Two small servo motors in a robot's forearm each drive a toothed belt. Each motor needs a mount that lets us tension its belt by moving the motor 1.5 mm either way.

Datum: the motor shaft's centre at mid-travel and the motor's flange face, with x along the belt.

- **Motor:** 60 mm square, spigot 50 mm across and 3 mm high. Its four M4 clearance holes are on a 70 mm circle, on the diagonals, in a 7 mm flange.
- **Wall:** an opening 65 mm in x and 64 mm in y lets the motor through. The seat round it is level with the flange face and has four M5 threads at x ±8, y ±39.
- **Room on the seat:** 64 mm in x and 93 mm in y. The wall closes the corners beyond a line from (32, 26) to (16, 46).
- **Belt:** it runs 16 mm above the seat and pulls with up to 300 N.

The space is dry and closed. 600 a year.

The motor fits through the wall's opening, so the mount must bridge it and rest on the seat above and below. A flat plate 60 × 92 mm does this. Its cut corners follow the room on the seat, and it can slide 1.5 mm each way inside it.

Four slots, 8.5 × 5.5 mm, lie along the belt over the M5 threads. They give the 3 mm of travel and keep the motor from shifting across the belt. Once tight, the screws hold by friction, far above the belt's 300 N. Each head needs a steel washer, 10 mm across and 1 mm thick. Without it the head bears on only 16 mm² beside the slot, and the 6 kN that a usual 6 N·m gives would press the aluminium with 375 MPa, above its yield of about 275 MPa. The washer bears on 38 mm², which brings this down to 160 MPa.

A 50.04 mm bore centres the motor's spigot. Four M4 threads on the 70 mm circle let the motor be screwed on from behind, before the pair goes into the arm.

The plate is 6 mm thick: enough for the 3 mm spigot and 5 mm of M4 thread. With 1 mm washers and 5 mm screw heads on top it reaches 12 mm, clear of the belt at 16 mm.

It is milled from 6061-T6 flat bar and needs no finish in a closed, dry space.

CAD program (build123d, mm):

```python
"""Motor plate."""

import math
from dataclasses import dataclass
from functools import cache
from build123d import *

X, Y, Z = Vector(1, 0, 0), Vector(0, 1, 0), Vector(0, 0, 1)
LOW = (Align.CENTER, Align.CENTER, Align.MIN)
STOCK = 3  # machining allowance
CLEARANCE = {3: 3.4, 4: 4.5, 5: 5.5, 6: 6.6, 8: 9, 10: 11, 12: 13.5}
PITCH = {3: 0.5, 4: 0.7, 5: 0.8, 6: 1, 8: 1.25, 10: 1.5, 12: 1.75}
FIT = 0.04
MOTOR_PLATE_T, MOTOR_PLATE_SCREWS = 6, [(x, z) for x in (-8, 8) for z in (-39, 39)]
TAKE_UP = 1.5  # a motor plate slides so far each way to tension its belt
MOTOR_PLATE_OUTLINE = [(30, -26), (30, 26), (14, 46), (-14, 46), (-30, 26), (-30, -26), (-14, -46), (14, -46)]


@dataclass(frozen=True)
class Motor:
    """An AC servo motor: flange face on z = 0, shaft along +z, sockets toward +x."""
    side: float
    length: float
    spigot: float
    spigot_h: float
    circle: float
    screw: int
    flange_t: float
    shaft: int
    shaft_l: float
    shoulder: float
    stator_l: float
    body_l: float
    cap_d: float


WRIST_MOTOR = Motor(60, 140, 50, 3, 70, 4, 7, 14, 28, 7, 84, 114, 44)


def facing(point, axis):
    """A place whose z points along axis."""
    return Location(Plane(origin=point, x_dir=Y if abs(axis.X) > 0.999 else X - axis * axis.X, z_dir=axis))


def spot(place, x=0, y=0, z=0):
    return (place * Pos(x, y, z)).position


def way(place):
    return spot(place, z=1) - spot(place)


def ring(place, circle, count, z=0, start=0):
    angles = [math.radians(start + 360 * k / count) for k in range(count)]
    return [spot(place, circle / 2 * math.cos(a), circle / 2 * math.sin(a), z) for a in angles]


def motor_ring(motor, place, z=0):
    return ring(place, motor.circle, 4, z, 45)


GROUND = Location()


@dataclass
class Holes:
    """Holes from the given points into the work, against axis. kind: drill, tap, ream or spot. head, sink: a counterbore."""
    name: str
    points: list
    axis: Vector
    d: float
    depth: float
    kind: str = "drill"
    through: float = 0  # the drill breaks out at this depth
    head: float = 0
    sink: float = 0


@dataclass
class Seat:
    """A round seat or bore whose mouth is at centre. cored: cast hollow. inner: the opening in its floor."""
    name: str
    centre: Vector
    axis: Vector
    d: float
    depth: float
    inner: float = 0
    lead: float = 0
    cored: bool = True
    above: float = 0  # stock in front of the mouth
    island: float = 0  # a boss that stays in the middle

    @property
    def through(self):
        return self.inner > self.d - 1


@dataclass
class Flat:
    """A face that is milled across; length lies along the place's x."""
    name: str
    place: Location
    length: float
    width: float
    above: float = STOCK + 1

    @property
    def axis(self):
        return way(self.place)


@dataclass
class Pocket:
    """A pocket with round corners, sunk from the place."""
    name: str
    place: Location
    outline: list
    radius: float
    depth: float

    @property
    def axis(self):
        return way(self.place)


@dataclass
class Slot:
    """A round-ended slot with a lead-in, sunk from the place; length lies along the place's x."""
    name: str
    place: Location
    length: float
    width: float
    depth: float
    lead: float

    @property
    def axis(self):
        return way(self.place)

    def outline(self):
        with BuildSketch(Plane(self.place)) as outline:
            SlotOverall(self.length, self.width)
        return outline.sketch


def tapped(name, points, axis, thread, depth, through=0):
    return Holes(name, points, axis, thread, depth, "tap", through)


def box_outline(width, height):
    return [(width / 2, height / 2), (-width / 2, height / 2), (-width / 2, -height / 2), (width / 2, -height / 2)]


def shape_of(points, radius=0, plane=Plane.XY):
    """A sketch of a polygon with rounded corners."""
    area = sum(a[0] * b[1] - b[0] * a[1] for a, b in zip(points, [*points[1:], points[0]]))
    with BuildSketch(plane) as sketch:
        Polygon(*(points if area > 0 else points[::-1]), align=None)
        if radius:
            fillet(sketch.vertices(), radius)
    return sketch.sketch


def turn(profile, place=GROUND, mode=Mode.ADD):
    """Revolves (radius, z) points about the place's z."""
    plane = Plane(place)
    revolve(shape_of(profile, plane=Plane(plane.origin, x_dir=plane.x_dir, z_dir=-plane.y_dir)), Axis(plane.origin, plane.z_dir), mode=mode)


def rod(d, start, end, place=GROUND, mode=Mode.ADD):
    with Locations(place * Pos(0, 0, min(start, end))):
        Cylinder(d / 2, abs(end - start), align=LOW, mode=mode)


def cutters(f):
    """The solids that a feature takes away."""
    with BuildPart() as cut:
        if isinstance(f, Flat):
            with Locations(f.place):
                Box(f.length, f.width, f.above, align=LOW)
        elif isinstance(f, Pocket):
            extrude(shape_of(f.outline, f.radius, Plane(f.place)), -f.depth)
        elif isinstance(f, Slot):
            extrude(f.outline(), -f.depth)
            extrude(Pos(f.axis * -f.lead) * f.outline(), f.lead, taper=-45)
        elif isinstance(f, Seat):
            r = f.d / 2
            mouth = [(r, -f.lead), (r + f.lead, 0)] if f.lead else [(r, f.above)]
            turn([(f.island / 2, -f.depth), (r, -f.depth), *mouth, (f.island / 2, mouth[-1][1])], facing(f.centre, f.axis))
        else:
            rod(f.d, -f.depth, 0)
            if f.head:
                rod(f.head, -f.sink, 0)
            if f.kind == "tap" and f.through > f.depth:
                rod(tap_drill(f.d), -f.through, 0)
    return [facing(p, f.axis) * cut.part for p in f.points] if isinstance(f, Holes) else [cut.part]


def tap_drill(thread):
    return round(thread - PITCH[thread] + 0.01, 1)


def machine(features):
    """Cuts the faces and seats, and then the holes, from the part that is being built."""
    for holes in (False, True):
        if solids := [solid for f in features if isinstance(f, Holes) == holes for solid in cutters(f)]:
            add(solids, mode=Mode.SUBTRACT)


def milled(outline, thickness, cuts):
    with BuildPart() as piece:
        extrude(outline, thickness)
        machine(cuts)
    return piece.part


MOTOR_PLATE_CUTS = [
    Seat("motor spigot", Vector(0, 0, MOTOR_PLATE_T), Z, WRIST_MOTOR.spigot + FIT, MOTOR_PLATE_T + 0.5, cored=False),
    tapped("motor screws", motor_ring(WRIST_MOTOR, GROUND, MOTOR_PLATE_T), Z, WRIST_MOTOR.screw, MOTOR_PLATE_T, through=MOTOR_PLATE_T),
    *[Pocket("tension slot", Pos(x, y, MOTOR_PLATE_T), box_outline(CLEARANCE[5] + 2 * TAKE_UP, CLEARANCE[5]), 2.7, MOTOR_PLATE_T + 0.5) for x, y in MOTOR_PLATE_SCREWS],
]


@cache
def make_motor_plate():
    return milled(shape_of(MOTOR_PLATE_OUTLINE, 5), MOTOR_PLATE_T, MOTOR_PLATE_CUTS)


result = make_motor_plate()
```
